A drone's battery pack, 65 × 165 × 58 mm and 1.3 kg, needs a seat on the deck from which it can be lifted by hand. Datum: pack centre, deck surface, length along y.

- The deck has M3 threads at (±20, ±66). Rivet heads 6.7 mm across and 1.3 mm high stand at (38, ±74).
- The pack lies on 1 mm soft pads, 12 mm across, stuck over the screws.
- Two straps, 20 × 1.5 mm, loop round pack and tray at y = ±44.
- A panel socket stands upright at (0, −100). Its body is 20.8 × 10 mm, its flange's underside is 10 mm above the deck, and its 2.9 mm tapping screws are 29 mm apart.

An arrested fall presses the pack down with 173 N: the parachute opens with 1200 N on a drone of 9 kg. Weight matters. Make 80 a year.

The deck carries the 173 N, so the tray only has to locate the pack, lead the straps and hold the socket. Printing in PA12 powder gives all three in one piece without tooling.

The base is 4 mm thick. Screw heads sink 2 mm into it, below the surface, so the pads can lie over them. Fences 2 mm thick rise 5 mm round the pack's corners with 0.3 mm of play a side. The sides between them stay open for fingers and straps.

Each strap drops through 2 × 21 mm slots and crosses under the tray in a channel 2 mm deep. The 1.5 mm strap therefore does not lift the tray off the deck. Shallow reliefs clear the two rivet heads, and large windows take out weight.

At one end a tab carries two bosses, 10 mm high, with 2.3 mm pilot holes for the socket's screws. An opening between them takes its body with 0.4 mm to spare all round.

The model, in CadQuery:

```python
"""Battery tray. About the pack's centre. The straps are threaded through its slots, and the pack's socket stands at its end."""

import math

import cadquery as cq

ARMS = (0, 60, 120, 180, 240, 300)  # port side, port rear, starboard rear, starboard side, starboard front, port front
M3_CLEAR = 3.4
TAPPING_PILOT = 2.3
WEB_HOLE_AT = 6.5
WEB_AT = 142
WEB_RIVETS = (-50.5, 0, 50.5)
BEAM_RIVETS = (-134.5, -88, -58, 58, 88, 134.5)
POST_AT = (48, 112)
PACK_SIZE, PACK_X, TRAY_T, TRAY_RIM, TRAY_SCREWS = (65, 165, 58), 90.5, 4, (2, 9), (20, 66)
STRAP_Y, STRAP_W, STRAP_T, STRAP_Z = 44, 20, 1.5, 2
TRAY_SOCKET_Y = -100
TRAY_SOCKET_SEAT = 10
TRAY_SOCKET_SCREWS = 29


def corners(x, y):
    return [(x, y), (-x, y), (-x, -y), (x, -y)]


def round_hub(*points, turn=0):
    """The points (radius, across) at each of the six arms, or turned from them."""
    turns = [math.radians(a + turn) for a in ARMS]
    return [(x * math.cos(a) - y * math.sin(a), x * math.sin(a) + y * math.cos(a)) for a in turns for x, y in points]


def rounded(x, y, radius, thickness, at=((0, 0),)):
    """Plates with rounded corners, standing on z = 0 at the given points."""
    return cq.Workplane("XY").pushPoints(at).rect(x, y).extrude(thickness).edges("|Z").fillet(radius)


RIVETS = round_hub(*[(WEB_AT + WEB_HOLE_AT, y) for y in WEB_RIVETS], turn=30) + [(x, y) for x in (POST_AT[0], -POST_AT[0]) for y in BEAM_RIVETS]
XT90 = (20.8, 10, 10.9)
TRAY_SOCKET_HOLES = [(side * TRAY_SOCKET_SCREWS / 2, TRAY_SOCKET_Y) for side in (-1, 1)]

(width, length, _), (fence, height) = PACK_SIZE, TRAY_RIM
strap_rows = [(0, -STRAP_Y), (0, STRAP_Y)]
end_y = TRAY_SCREWS[1] + 2

tray = (
    rounded(width + 8, length + 2 * fence + 0.6, 5, TRAY_T)
    .union(rounded(TRAY_SOCKET_SCREWS + 8, 28, 4, TRAY_T, [(0, TRAY_SOCKET_Y + 6)]))
    .cut(rounded(width - 8, 2 * STRAP_Y - STRAP_W - 6, 5, TRAY_T))
    .cut(rounded(2 * TRAY_SCREWS[0] - 12, 22, 4, TRAY_T, [(0, -end_y), (0, end_y)]))
    .cut(rounded(width - 16, STRAP_W - 8, 4, TRAY_T, strap_rows))
    .cut(
        cq.Workplane("XY")
        .rarray(width + STRAP_T + 0.5, 2 * STRAP_Y, 2, 2)
        .rect(STRAP_T + 0.5, STRAP_W + 1)
        .extrude(TRAY_T)
    )
    .cut(cq.Workplane("XY").center(0, TRAY_SOCKET_Y).rect(XT90[0] + 0.8, XT90[1] + 0.8).extrude(TRAY_T))
)

# fences round the pack's corners
rim = height - TRAY_T
fences = (
    rounded(width + 2 * fence + 0.6, length + 2 * fence + 0.6, 5, rim)
    .cut(rounded(width + 0.6, length + 0.6, 3, rim))
    .cut(cq.Workplane("XY").rect(2 * width, 2 * TRAY_SCREWS[1]).extrude(rim))
    .cut(cq.Workplane("XY").rect(2 * TRAY_SCREWS[0], 2 * length).extrude(rim))
    .translate((0, 0, TRAY_T))
)

tray = (
    tray.union(fences)
    .cut(cq.Workplane("XY").pushPoints(strap_rows).rect(width, STRAP_W + 1).extrude(STRAP_Z))
    .copyWorkplane(cq.Workplane("XY", origin=(0, 0, TRAY_T)))
    .pushPoints(corners(*TRAY_SCREWS))
    .cboreHole(M3_CLEAR, 6.4, TRAY_T / 2)
)

# clear of the rivets' heads
tray = tray.cut(cq.Workplane("XY").pushPoints([(x - PACK_X, y) for x, y in RIVETS]).circle(4).extrude(TRAY_T / 2))

tray = (
    tray.union(cq.Workplane("XY").pushPoints(TRAY_SOCKET_HOLES).circle(3.5).extrude(TRAY_SOCKET_SEAT))
    .copyWorkplane(cq.Workplane("XY", origin=(0, 0, TRAY_SOCKET_SEAT)))
    .pushPoints(TRAY_SOCKET_HOLES)
    .hole(TAPPING_PILOT)
)

result = tray
```
